Each axis of a drone's camera mount has a small direct-drive motor, and this is its fixed half. Heights are from its mounting face: two 688 bearings (8 x 16 x 5 mm) start at 5.5 and 12.5; the stator, with a 19 mm bore, stands from 8.5 to 16.5, its coils reaching down to 6.9; the turning magnet ring, 38 mm across, begins at 6.4; and an encoder reader, 21.8 mm across, fills 1 to 4. M2.5 screws enter from behind at (±14, ±7), and the coil's leads need a 3 mm way at (14, 0). It takes 0.2 N m and 60 N in hard landings, in dusty air; 600 a year.

Bearings and stator must share one axis, or the encoder reads the wobble. So the base is turned from 6061-T6, with its seats masked during anodising.

A land 2 mm long and 14 mm across separates the bearings, and both outer rings stand on it. Each 15.99 mm seat is bored from its own side. The hub round them is 18.96 mm across, which gives the stator a bonded fit and leaves 1.5 mm of wall. A shoulder at 8.5 mm sets the stator's height.

The flange is 38 mm across, flush with the magnet ring, and 6 mm thick. That leaves a gap of only 0.4 mm below the ring, which keeps out coarse dust. The encoder sits in a recess 22 mm wide and 4 mm deep, inside the screw pattern. The four M2.5 threads go right through the flange, and the 3 mm lead hole lies between two of them.

The model, in build123d:

```python
"""Gimbal motor base."""

from build123d import *

DOWN = (Align.CENTER, Align.CENTER, Align.MAX)
GLUE, SEAT_GRIP = 0.04, 0.01  # play in a bonded seat, interference in a bearing's seat


def corners(x, y):
    return [(x, y), (-x, y), (-x, -y), (x, -y)]


def bearing_seats(bearing, seats, land):
    """A bore from the lower bearing's seat to the upper one's mouth; both outer rings stand on the land between them."""
    r, low, high, top = (bearing[1] - SEAT_GRIP) / 2, seats[0] + bearing[2], seats[1], seats[1] + bearing[2]
    return [(r, low), (land / 2, low), (land / 2, high), (r, high), (r, top - 0.3), (r + 0.3, top)]


JOINT_D = 38
JOINT_FLANGE = 6
JOINT_RECESS = (22, 4)
JOINT_HUB = 19
JOINT_STATOR_Z = 8.5
BEARING_688 = (8, 16, 5, 10.6)
JOINT_BEARING_Z = (5.5, 12.5)
JOINT_BEARING_TOP = JOINT_BEARING_Z[1] + BEARING_688[2]
JOINT_LEAD = 14
JOINT_LEAD_D = 3
JOINT_FIXING = (14, 7)
JOINT_SEAT = BEARING_688[1] - SEAT_GRIP
JOINT_BASE_OUT = [(JOINT_D / 2 - 0.4, 0), (JOINT_D / 2, 0.4), (JOINT_D / 2, JOINT_FLANGE), (JOINT_HUB / 2 + 1, JOINT_FLANGE), (JOINT_HUB / 2 + 1, JOINT_STATOR_Z),
                  ((JOINT_HUB - GLUE) / 2, JOINT_STATOR_Z), ((JOINT_HUB - GLUE) / 2, JOINT_BEARING_TOP - 0.4), (JOINT_HUB / 2 - 0.4, JOINT_BEARING_TOP)]
JOINT_BASE_IN = [(JOINT_RECESS[0] / 2, 0), (JOINT_RECESS[0] / 2, JOINT_RECESS[1]), (JOINT_SEAT / 2 + 0.4, JOINT_RECESS[1]), (JOINT_SEAT / 2, JOINT_RECESS[1] + 0.4),
                 *bearing_seats(BEARING_688, JOINT_BEARING_Z, 14)]


def half_section(outside, inside):
    with BuildSketch(Plane.XZ) as section:
        Polygon(*outside, *inside[::-1], align=None)
    return section.sketch


def blind(d, depth):
    Cylinder(d / 2, depth, align=DOWN, mode=Mode.SUBTRACT)


with BuildPart() as base:
    revolve(half_section(JOINT_BASE_OUT, JOINT_BASE_IN), Axis.Z)
    with Locations(*[(x, y, JOINT_FLANGE) for x, y in corners(*JOINT_FIXING)]):
        blind(2.5, JOINT_FLANGE)
    with Locations((JOINT_LEAD, 0, JOINT_FLANGE)):
        blind(JOINT_LEAD_D, JOINT_FLANGE)

result = base.part
```
